Background: a digging ladder slides between two guide plates, each backed by a thin sheet cheek. Steering in the cut pushes the ladder sideways with 270 N. One cheek alone would give too much, so a member across the machine must make both share the push.

Requirements, measured each way from the machine's middle:

- Hold the guides' inner faces at 159.6 mm. The guides are 9.53 mm thick and have holes of 10.2 mm for this member.
- The cheeks' inner faces are at 170 mm, each with a 5.5 mm hole on the same axis. A slotted shim, nominally 0.91 mm, fills the gap between guide and cheek round the screw.
- Pass through the moving ladder by slots 122 mm long and 30 mm wide. The ladder travels 100 mm along them and must never touch.
- Work in both directions of push, in abrasive dust.
- One a year; it must go in after the ladder is built.

Half of the thrust, 135 N, passes through the member, always as a pull: whichever guide the ladder leans on is pressed outward and draws the other cheek after it, through the end screws. That is little for any metal rod, so fit and assembly decide the shape.

I use a round 6061 bar of 14.3 mm. In the ladder's slots it keeps 3.9 mm at each end of the travel and 7.9 mm at the sides. Should it ever be pushed, it would buckle only at about 14 kN, even at 319 mm between shoulders.

Each end is turned down to a 10 mm spigot that enters the guide, and the shoulder sets the guide's place. The spigots are 9 mm long, 0.5 less than the guide's thickness, so an M5 screw through the cheek pulls the guide onto the shoulder and not onto the spigot's end. The screw holes are 19 mm deep.

With no collar larger than the bar, it slides in endways through both ladder slots.

The model, in CadQuery:

```python
"""Guide tie. Its shoulders hold the guides apart, and a screw through each cheek draws them onto it."""

import cadquery as cq

SHIM = 0.91
PLATE = 9.53
LEAD = 0.5
M6_DEPTH = 19
CHEEK_Y = 170
GUIDE_IN = CHEEK_Y - SHIM - PLATE
GUIDE_TIE_D = 14.287
GUIDE_TIE_SPIGOT = (10, 9)

d, end = GUIDE_TIE_SPIGOT[0], GUIDE_IN + GUIDE_TIE_SPIGOT[1]
spigots = (
    cq.Workplane("XY")
    .circle(d / 2)
    .extrude(end, both=True)
    .faces("<Z or >Z")
    .edges()
    .chamfer(LEAD)
)

result = (
    cq.Workplane("XY")
    .circle(GUIDE_TIE_D / 2)
    .extrude(GUIDE_IN, both=True)
    .union(spigots)
    .faces(">Z")
    .workplane()
    .hole(5, M6_DEPTH)  # M5
    .faces("<Z")
    .workplane()
    .hole(5, M6_DEPTH)
)
```
